- Seals a cast cover to the resolver chamber at the back of a motor that gets hosed down.
- Datum: centre of the chamber's square rim, 117 mm across its flats.
- The chamber's opening is 107 mm across, its corners cut back by 20 mm along each side.
- The cover rests on four corner lands, 1 mm high. They begin where the 117 mm square is cut back by 21 mm along each side, so the gap elsewhere is 1 mm.
- M4 screws go through the lands at ±50.5 mm both ways.
- Still joint; warm, up to about 100 °C. The cover may be taken off for service.
- 1,500 a year.

With metal lands setting the gap, the gasket needs only to be soft, thicker than 1 mm and able to spring back after long spells at 100 °C. Closed-cell EPDM foam 1.5 mm thick is squeezed by a third, and tightening the screws harder can't crush it further. Polyethylene foam would go flat in that heat. A steel-rule die cuts it from sheet, which is cheap tooling for a flat ring.

The outline follows the rim, with its corners cut back by 21.5 mm, so it lies about 0.35 mm clear of the lands and isn't trapped under them. The inside follows the opening. That leaves a band 5 mm wide along the sides and 6 mm at the corners. All four screws stay outside the band, so it has no holes and no screw thread leads past the seal.

The part in build123d (millimetres):

```python
"""Cover gasket."""

from build123d import *

GASKET_T = 1.5
GASKET_PLAY = 0.5
CHAMBER_HALF = 58.5
CHAMBER_WALL = 5
MOUTH_CUT = 20
COVER_LAND_CUT = 21


def octagon(half, cut):
    side = half - cut
    return [(half, side), (side, half), (-side, half), (-half, side), (-half, -side), (-side, -half), (side, -half), (half, -side)]


with BuildPart() as gasket:
    with BuildSketch():
        Polygon(*octagon(CHAMBER_HALF, COVER_LAND_CUT + GASKET_PLAY), align=None)
        Polygon(*octagon(CHAMBER_HALF - CHAMBER_WALL, MOUTH_CUT), align=None, mode=Mode.SUBTRACT)
    extrude(amount=GASKET_T)

result = gasket.part
```
